In the cardan joints of a motion platform, a cross turns in a yoke on two tapered roller bearings. A ring between the cross and each bearing's inner ring sets the preload.

From the cross's middle, outward along the pin:
- Cross face at 32 mm; inner ring's face at 37.5 mm nominal. Yoke, cross and bearings vary, and the pair needs 1.5 kN of preload with no play.
- Pin: 20.02 mm across, pressed through.
- The inner ring's face is 27 mm across; rollers and outer ring begin outside that, from 37.5 mm on.
- The yoke has a 36 mm bore from 34 to 37.5 mm. Grease should stay in there.
- About 20 kN clamps ring and bearing against the cross.
- 576 a year.

Since every joint's stack differs, the ring's width must be adjustable at assembly. I turn it from 42CrMo4 bar with 0.3 mm spare on the hub, then grind the hub to the width that the measured parts ask for. A narrower ring lets the bearings' inner rings move closer together and raises the preload. Nominal width is 5.5 mm.

The hub is 25 mm across and 2 mm high, so it touches only the inner ring. Clamping presses it with 20,000 / 177 mm² = 113 MPa, which this steel takes without settling.

The rim is 35.4 mm across and 3.5 mm thick. It reaches 1.5 mm into the yoke's bore with a gap of 0.3 mm all round, which holds the grease without a rubbing seal, and it ends 2 mm short of the outer ring. The 20 mm bore is a light press fit on the pin. Blackening finishes it.

The part in CadQuery (millimetres):

```python
"""Fit ring. z = 0 is its face on the cross, 32 mm from the cross's middle; z runs outward along the pin."""

import cadquery as cq

YOKE_GAP = 68
PIVOT_BEARING = (20, 42, 15, 15, 12)
PIN_D = PIVOT_BEARING[0]
EYE_SHOULDER, EYE_WAY, SEAL_GAP = 3.5, 36, 0.3  # a yoke's two bearings stand back to back, and narrow gaps keep their grease in
CUP_X = YOKE_GAP / 2 + EYE_SHOULDER
CROSS_W = 64
FIT_RING_T, FIT_HUB_D, FIT_HUB = CUP_X - CROSS_W / 2, 25, 2  # the rings between cross and cones are ground to a preload of 1.5 kN, so a cardan has no play

bore, rim, step = PIN_D, EYE_WAY - 2 * SEAL_GAP, FIT_RING_T - FIT_HUB
ring = (
    cq.Workplane("XY")
    .circle(rim / 2)
    .extrude(step)
    .edges("%CIRCLE")
    .chamfer(0.3)
    .faces(">Z")
    .workplane()
    .circle(FIT_HUB_D / 2)
    .extrude(FIT_HUB)
    .faces(">Z")
    .workplane()
    .hole(bore)
    .faces("<Z")
    .edges(cq.selectors.RadiusNthSelector(0))
    .chamfer(0.3)
)

result = ring
```
